- Sits between a hard air manifold and the soft wrist wrap of an exercise glove, and takes the tug when the supply hose snags.
- Datum: middle of the manifold's front edge; x toward the forearm.
- Manifold: 58 mm wide and 29 mm long, with its lower edge rounded by 2 mm. A bay in its rear edge is 7 mm deep, 33 mm wide at the mouth and 17 mm at its floor. It is tied down at (4, −7), (4, 4), (4, 15), (15, 0), (22, −21) and (22, 21).
- Wrap: lies under the front of the manifold only and ends at about x 13, with a binding over its last 6 mm. Free wrap for an attachment lies ahead of x 0; it is flat from about y −10 to 24 and falls away round the wrist on both sides.
- Hose: leaves the rear edge at y −22.5, about 5 mm above the pad. Tug 20 N, in any direction.
- Worn on the wrist, with sweat. 20,000 a year.

The manifold overhangs the wrap by more than half its length, so an upward tug at the rear would peel a short joint open stitch by stitch. The pad lies under nearly the whole manifold, takes all six ties, and runs on 12 mm ahead of it. There it is box-stitched to the wrap, clear of the binding. A tug then lifts pad and manifold together. Along the arm it pulls along that seam; upward it pulls the seam's rear row away from the wrap.

It is 1 mm coated webbing, cut on a steel-rule die with its warp along the arm, in line with the pull. The lap ahead is 34 mm wide, from y −10 to 24: 20 N over 34 × 1 mm is 0.6 MPa. But the hose pulls 29.5 mm beside the lap's middle, which adds 20 × 29.5 × 6 / (1 × 34²) = 3.1 MPa at the edge y −10. That makes 3.7 MPa, and about 5 MPa in a slanting tug; woven polyester webbing bears over 50 MPa. An upward tug loads the rear row likewise, with up to 3.7 N per mm, or 8 N on a stitch of 2.1 mm. If it slants sideways too, that grows to about 5 N per mm, or 10.5 N on a stitch; Tex 40 polyester thread holds about 14 N.

Under the manifold the sides and rear stay about 0.5 mm inside the housing and follow its bay, so no cloth edge shows or frays against the sleeve. The corners have radii of 1 to 3 mm, which the die's bent rule can follow.

The part in CadQuery (millimetres):

```python
"""Manifold pad. Coated webbing under the whole manifold, box-stitched to the wrap ahead of the binding: a tug on the hose lifts it with the manifold, and that seam holds both. z 0 is the pad's underside, 1 mm below the manifold's"""

import cadquery as cq

MANIFOLD_W = 58
MANIFOLD_L = 29
BAY_L, BAY_W, BAY_MOUTH = 22, 17, 33
CUFF_PAD_T, CUFF_PAD_LAP, CUFF_PAD_Y = 1, 12, (-10, 24)  # the pad runs on ahead of the manifold, from y to y


def cuff_pad_side(side, lap_y):
    rear, edge = MANIFOLD_L - 0.5, side * (MANIFOLD_W / 2 - 0.5)
    return [(-CUFF_PAD_LAP, lap_y, 2), (1, lap_y, 1), (4, edge, 2), (rear, edge, 3), (rear, side * BAY_MOUTH / 2, 3), (BAY_L - 0.5, side * BAY_W / 2, 3)]


CUFF_PAD = cuff_pad_side(-1, CUFF_PAD_Y[0]) + cuff_pad_side(1, CUFF_PAD_Y[1])[::-1]

result = cq.Workplane("XY").polyline([corner[:2] for corner in CUFF_PAD]).close().extrude(CUFF_PAD_T)
for x, y, radius in CUFF_PAD:
    result = result.edges(cq.selectors.NearestToPointSelector((x, y, CUFF_PAD_T / 2))).fillet(radius)
```
